The winch frame of a survey boat has two parallel side plates, 54 mm apart. At four places something must hold them at that distance and also carry a level plate: the winch's roof twice, a camera bracket, and the floor of a roller box. One part should serve all four.

At each place one M5 screw comes through each side plate, on a common line, 10 mm from the level plate's face. The level plate has two 5.5 mm holes, 30 mm apart across the frame, 12 mm behind that line. It lies below the part in three places and above it in one.

At the winch, 4 mm cables pass over the part, under a ceiling 29 mm above its underside.

If the line snags, the front winch joint takes up to 700 N with the frame's weight, half at each end. Spray. 240 a year.

One part for four places means 240 a year from one saw setting and one drill jig. It is a length of aluminium flat bar, 25 × 20, sawn to 54 mm; the saw cut sets the frame's width.

The end screws enter at half height, 10 mm from top and bottom, so the block fits above or below a level plate. For the same reason the two M5 threads for that plate go right through.

The end threads lie 6 mm ahead of the middle and the upright ones 6 mm behind it. That leaves 7 mm of metal between them, so the end threads can run 15 mm deep without meeting the others. With 12 mm of screw engaged, 350 N presses on the thread with 350 / (5 × 12) = 6 MPa.

At 20 mm high it leaves 9 mm for cables. Anodising deals with the spray.

The part in build123d (millimetres):

```python
"""Rail block."""

from build123d import *

CUT = Mode.SUBTRACT
OVER = Rot(180, 0, 0)
SIDES = (-1, 1)  # starboard, port
PITCH = {3: 0.5, 4: 0.7, 5: 0.8, 6: 1, 8: 1.25, 12: 1.5, 16: 1.5}
RAIL_X = 27
BLOCK_L, BLOCK_H, BLOCK_OFFSET, BLOCK_HOLE_X = 25, 20, 6, 15


def half(*points):
    """The half section, (radius, z), of something round."""
    with BuildSketch(Plane.XZ) as sketch:
        Polygon(*points, align=None)
    return sketch.sketch


def across(y, z, x=0.0):
    """A place whose x points aft, y up and z to port."""
    return Location(Plane((x, y, z), (0, 1, 0), (1, 0, 0)))


def both_ends(place, reach):
    """Two places on the z of this one, reach to each side, that face away from each other."""
    return [place * OVER * Pos(0, 0, reach), place * Pos(0, 0, reach)]


def grid(pitch_x, pitch_y, middle=(0, 0)):
    return sorted({(middle[0] + a * pitch_x / 2, middle[1] + b * pitch_y / 2) for a in SIDES for b in SIDES})


def tap_hole(d, depth):
    """A blind tapped hole under z = 0: thread, two pitches of core hole, the drill's point."""
    core, end = (d - PITCH[d]) / 2, -depth - 2 * PITCH[d]
    return Solid.revolve(half((0, 0), (d / 2, 0), (d / 2, -depth), (core, -depth), (core, end), (0, end - 0.6 * core)).face(), 360, Axis.Z)


block_top = lambda block: grid(2 * BLOCK_HOLE_X, 0, (0, block[0] + BLOCK_OFFSET))
BLOCK_TAP = 15

with BuildPart() as part:
    Box(2 * RAIL_X, BLOCK_L, BLOCK_H)
    with Locations(*both_ends(across(-BLOCK_OFFSET, 0), RAIL_X)):
        add(tap_hole(5, BLOCK_TAP), mode=CUT)
    with Locations(*block_top((0, 0))):
        Hole(2.5)

result = part.part
```
